- The user lifts one end of a grill by this handle and rolls the grill on the two wheels at the other end.
- It joins two collars on the firebox's side wall, 380 mm apart on a level line. Each collar is 4 mm high and has a spigot 19.9 mm across and 10 mm long, pointing straight out.
- Lifting the grill with fuel and a laden bottom shelf takes up to 170 N, at worst close to one end.
- The wall behind is hot after cooking; a gloved hand must fit between.
- It may stand out at most 130 mm from the wall.
- Rain and greasy hands, and it is always in view.
- 30,000 a year.

A hand needs a round bar and distance from the hot wall. Stainless steel 304 tube suits both: it conducts heat poorly and needs no paint that would wear off.

The tube is 22 mm across with a 1 mm wall, so its bore fits over the spigots. Its middle stands 93 mm out, which leaves 82 mm for the hand, and its outside reaches 104 mm. The two bends have a radius of 35 mm, about 1.6 diameters; that is tight for so thin a wall, so the tube is bent over a mandrel, with a wiper die, to keep it from folding. Between them 310 mm stays straight, enough for two hands.

With the whole 170 N on one arm, the bending at the collar is 170 × 89 / 331 = 46 MPa, far below the 210 MPa yield.

The piece is one bent tube with open ends. The collars are welded in, and the whole is then polished.

The part in OpenSCAD (millimetres):

```openscad
// Push handle.

$fn = 96;

SHEET = 1;
PUSH_HANDLE = [380, 93, 22, 35];  // span, reach, diameter, bend radius
ROSE_H = 4;

// Points of a circular section; each station is [x, z, angle of the section].
function ring(station, radius) = [
    for (k = [0 : $fn - 1])
        let (t = 360 * k / $fn, u = radius * cos(t))
            [
                station[0] + u * cos(station[2]),
                radius * sin(t),
                station[1] + u * sin(station[2])
            ]
];

// Stations round a bend, from angle a to angle b.
function bend(x, z, r, a, b) = [
    for (t = [a : -360 / $fn : b]) [x + r * cos(t), z + r * sin(t), t]
];

// Tube along a path: up the outside, back down the bore.
module bent(path, d, wall) {
    last = len(path) - 1;
    rings = concat(
        [for (i = [0 : last]) ring(path[i], d / 2)],
        [for (i = [last : -1 : 0]) ring(path[i], d / 2 - wall)]
    );
    count = len(rings);

    polyhedron(
        points = [for (section = rings) for (p = section) p],
        faces = [
            for (i = [0 : count - 1])
                for (k = [0 : $fn - 1])
                    let (j = (i + 1) % count, n = (k + 1) % $fn)
                        [i * $fn + k, i * $fn + n, j * $fn + n, j * $fn + k]
        ],
        convexity = 6
    );
}

module handle(span, reach, d, r) {
    path = concat(
        [[-span / 2, ROSE_H, 180]],
        bend(-span / 2 + r, reach - r, r, 180, 90),
        bend(span / 2 - r, reach - r, r, 90, 0),
        [[span / 2, ROSE_H, 0]]
    );
    bent(path, d, SHEET);
}

handle(PUSH_HANDLE[0], PUSH_HANDLE[1], PUSH_HANDLE[2], PUSH_HANDLE[3]);
```
